A vacuum interrupter's ceramic tube needs closing at the end where the moving stem comes out. The datum is this part's outer face.

- Ceramic: alumina, with a flat end face from 60 to 70.4 mm across, 11 mm inward. The joint must hold vacuum for life.
- Bellows: 38 mm outside, 26 mm bore, joined vacuum-tight to the inner side round the opening.
- A field shield stands on the inner side too: 56 mm across, with a foot ring from 39 to 48 mm.
- Guide bush for the stem: a plastic barrel 24 mm across with two flats 22.5 mm apart, pressed in from outside last. It must not turn, because it keeps the stem from twisting the bellows. Its 58 mm flange lies on the outer face.
- The stem carries 630 A at 50 Hz.
- Outside: SF6 at up to 1.6 bar absolute.
- Yearly need: 3,600.

The difficult joint is steel to ceramic. Stainless shrinks more than alumina, by about 10 millionths per kelvin, so after brazing the rim wants to be 0.00001 x 750 K x 33 mm = 0.25 mm smaller in radius. A thick flange could crack the ceramic. I use a cup drawn from 1.5 mm sheet that meets the ceramic with its edge, and this thin wall can give.

The rim is 68 mm outside and 65 mm inside. It lies within the ceramic's flat face, with room on both sides for a fillet of braze. The cup is 11 mm high to bridge the distance, and its 4 mm inside corner leaves a flat floor 57 mm across for bellows and shield.

The opening is 23.95 mm across, 0.05 mm tight on the bush, with flats 22.5 mm apart that stop it turning. About 1 mm of floor remains between the opening and the bellows' bore.

Stainless 304 is hardly magnetic, so the current through the cap heats it little. Gas presses on it with at most 0.16 x 3,632 mm² = 580 N.

The part in FreeCAD (millimetres):

```python
"""Moving end cap."""

import math

import FreeCAD as App
import Part
from FreeCAD import Vector

CAP_HIGH = 11
CAP_T = 1.5
END_CAP = (68, CAP_HIGH, CAP_T, 4)
GUIDE_D = 24
GUIDE_FLATS = 22.5


def cup_form(size, inset=0):
    """The solid form of a drawn cup's outside, or inset by its sheet of its inside."""
    d, high, t, inside = size
    form = Part.makeCylinder(d / 2 - inset, high - inset, Vector(0, 0, inset))
    bottom = [e for e in form.Edges if abs(e.CenterOfMass.z - inset) < 1e-5]
    return form.makeFillet(inside + t - inset, bottom)


def flatted_hole(d, across):
    r = d / 2 + 0.05
    y = (across + 0.1) / 2
    x = math.sqrt(r**2 - y**2)
    return Part.Face(Part.Wire([
        Part.Arc(Vector(x, -y, 0), Vector(r, 0, 0), Vector(x, y, 0)).toShape(),
        Part.LineSegment(Vector(x, y, 0), Vector(-x, y, 0)).toShape(),
        Part.Arc(Vector(-x, y, 0), Vector(-r, 0, 0), Vector(-x, -y, 0)).toShape(),
        Part.LineSegment(Vector(-x, -y, 0), Vector(x, -y, 0)).toShape(),
    ]))


size = END_CAP
hole = flatted_hole(GUIDE_D - 0.15, GUIDE_FLATS - 0.1)

outside, inside = cup_form(size), cup_form(size, size[2])
part = outside.cut(inside)
part = part.cut(hole.extrude(Vector(0, 0, size[2])))

result = part
Part.show(result)
```
